A motor bends the thumb of a prosthetic hand through this screw, at up to 720 rpm and, at stall, with 77 mN m. Datum is the rear face of a fixed bronze bush, x forward.

The bush has a 4.03 mm bore and ends at x 2.0. A bronze nut, M4 x 0.7, works between x 2.4 and 16.6. Behind the datum, a thrust ball bearing 6 x 12 x 4.5 mm stands on the front face of the threaded motor ring, at x −6.02. It must take the screw's push toward the motor: 1,100 N at worst, standing still, when someone loads the thumb's pad with the power off. The lighter pull the other way goes into the bush's face. End play is to be 0.02 mm: the ring, whose thread has a pitch of 0.5 mm, is run in until the screw binds, turned back 15 degrees and locked there.

The motor's shaft is 2.5 mm, with a tang 1.5 mm thick from x −8.8 to −6.9, inside a 5.5 mm passage. Sweat and damp get in. 200 a year.

Damp rules out plain steel, and the part is all diameters, so I turn it from 303 stainless, which cuts a clean thread. At 1,100 N the M4 thread carries 1,100 / 8.8 = 125 MPa.

Between bearing and bush there is 1.52 mm, so the flange is 1.5 mm thick and the rest is the end play. The ring takes up what flange and bearing vary in thickness. Its 9.5 mm diameter gives the bearing's washer a ring 1.75 mm wide to sit on. Behind it, a 5.99 mm seat centres the bearing. It is 4.2 mm long, 0.3 mm short of the bearing's height, so it never rubs on the ring.

In front, a plain 4 mm neck runs in the bush, and the full thread follows from x 2.0 to 19.2, past both ends of the nut's travel. Its run-out, one pitch or 0.7 mm long, lies behind that in the neck and leaves 1.3 mm of plain neck in the bush. The tail is 3.97 mm thick with a slot 1.6 mm wide and 1.8 mm deep. The tang enters by 1.6 mm and keeps 0.2 mm at the bottom, so the motor's shaft takes no thrust.

CAD program (FreeCAD, mm):

```python
"""Thumb lead screw. Its neck runs in the thrust bush, and its bearing stands on the motor ring.

Z runs forward, as x does in the brief, but the datum, the bush's rear face, lies at z = -26.8.
"""

import FreeCAD as App
import Part
from FreeCAD import Vector

LEAD_IN = 0.3
RUN = 0.03  # the tail is this much thinner than 4 mm
BUSH_L = 2.5
FLANGE_T = 0.5
SCREW_PLAY = 0.02
SCREW_D, SCREW_TIP, SCREW_CHAMFER = 4, -7.6, 0.6
SCREW_FLANGE_D, SCREW_FLANGE_T, SCREW_SEAT_D, SCREW_SEAT_L = 9.5, 1.5, 5.99, 4.2
BEARING_W = 4.5
SHOULDER_X = -26.3
RING_X = SHOULDER_X - BEARING_W - SCREW_FLANGE_T - SCREW_PLAY - FLANGE_T
TANG_SLOT_W = 1.6
TANG_SLOT_DEPTH = 1.8
THUMB_SHAFT_D = 4


def turn(*profile):
    """Revolves points (diameter, z) about Z."""
    points = [Vector(d / 2, 0, z) for d, z in profile]
    face = Part.Face(Part.makePolygon(points + points[:1]))
    return face.revolve(Vector(0, 0, 0), Vector(0, 0, 1), 360)


THUMB_FLANGE_X = RING_X + BEARING_W
SCREW_TAIL = RING_X - BUSH_L


def screw_steps(flange, way):
    """Points (diameter, z) from the tail and from the tip to the flange's rim. way: 1 if the bearing's seat lies in front of the flange, -1 behind it."""
    journal, seat_end, back = THUMB_SHAFT_D - RUN, flange + way * SCREW_SEAT_L, flange - way * SCREW_FLANGE_T
    tail = [(journal - 2 * LEAD_IN, SCREW_TAIL), (journal, SCREW_TAIL + LEAD_IN)]
    tip = [(SCREW_D - 2 * SCREW_CHAMFER, SCREW_TIP), (SCREW_D, SCREW_TIP - SCREW_CHAMFER)]
    plain, seated = (tail, tip)[::way]
    plain += [(plain[-1][0], back), (SCREW_FLANGE_D, back)]
    seated += [
        (seated[-1][0], seat_end),
        (SCREW_SEAT_D - 2 * LEAD_IN, seat_end),
        (SCREW_SEAT_D, seat_end - way * LEAD_IN),
        (SCREW_SEAT_D, flange),
        (SCREW_FLANGE_D, flange),
    ]
    return tail, tip


flange = THUMB_FLANGE_X
way = -1

tail, tip = screw_steps(flange, way)
screw = turn((0, SCREW_TAIL), *tail, *tip[::-1], (0, SCREW_TIP))
slot = Part.makeBox(
    SCREW_FLANGE_D, TANG_SLOT_W, TANG_SLOT_DEPTH,
    Vector(-SCREW_FLANGE_D / 2, -TANG_SLOT_W / 2, SCREW_TAIL),
)
screw = screw.cut(slot)

result = screw
Part.show(result)
```
